A boat crew catches the vehicle by a loop at its nose and tows it with up to 300 N, straight forward. Please design that loop.

It joins two curved plates of 316 stainless, 3 mm thick, that lie on the nose's 305 mm cylinder, 30° either side of the top. With y measured aft from the nose tip, the plates run from y 148.5 to 221.5. The loop has to stand at least 15 mm ahead of the tip, so that a hook finds it, and nothing may touch the nose's skin in front of the plates. It lives in sea water and gets dragged over gunwales. We build two a year.

One bent rod does the job: two parallel legs and a half circle, with no joint where the hook pulls. The legs rest on the plates, so their centres lie 158.75 mm from the hull's axis and the same distance apart. That makes the bend radius 79.4 mm. The crown's centre stands 25 mm ahead of the tip.

The rod is 6.5 mm. Each leg pulls 150 N, and with the ends held, the crown sees about half of 150 N × 79.4 mm, or 5.9 N m. Over a section modulus of 27 mm³ that is 218 MPa. Annealed 316 yields at about 205, so the rod must be cold-drawn. Welding softens the ends, but the moment there gives only about 100 MPa.

Each leg overlaps its plate by 36.5 mm for the weld. 316 matches the plates, and the loop is passivated after welding.

The part in FreeCAD (millimetres):

```python
"""Bail. Y runs aft and z up. y = 0 is at the legs' aft ends, 185 mm aft of the nose tip; z = 0 is the rod's middle, 137.5 mm above the hull's axis."""

import math

import FreeCAD as App
import Part
from FreeCAD import Vector

LEAD_IN = 0.5
R = 152.5

BAIL_ROD, BAIL_CLOCK, BAIL_TIP_Y, BAIL_Y = 6.5, 30, -25, 185
BAIL_PLATE_T = 3
BAIL_X = (R + BAIL_PLATE_T + BAIL_ROD / 2) * math.sin(math.radians(BAIL_CLOCK))
FORE = Vector(0, -1, 0)
BAIL_LEG = BAIL_Y - BAIL_TIP_Y - BAIL_X


def make_bail():
    legs = [Part.makeCylinder(BAIL_ROD / 2, BAIL_LEG, Vector(x, 0, 0), FORE) for x in (BAIL_X, -BAIL_X)]
    circle = Part.makeCircle(BAIL_ROD / 2, Vector(BAIL_X, -BAIL_LEG, 0), FORE)
    bow = Part.Face(Part.Wire(circle)).revolve(Vector(0, -BAIL_LEG, 0), Vector(0, 0, -1), 180)
    bail = bow.multiFuse(legs).removeSplitter()
    ends = [e for e in bail.Edges if abs(e.CenterOfMass.y) < 0.01]
    return bail.makeChamfer(LEAD_IN, ends)


result = make_bail()
Part.show(result)
```
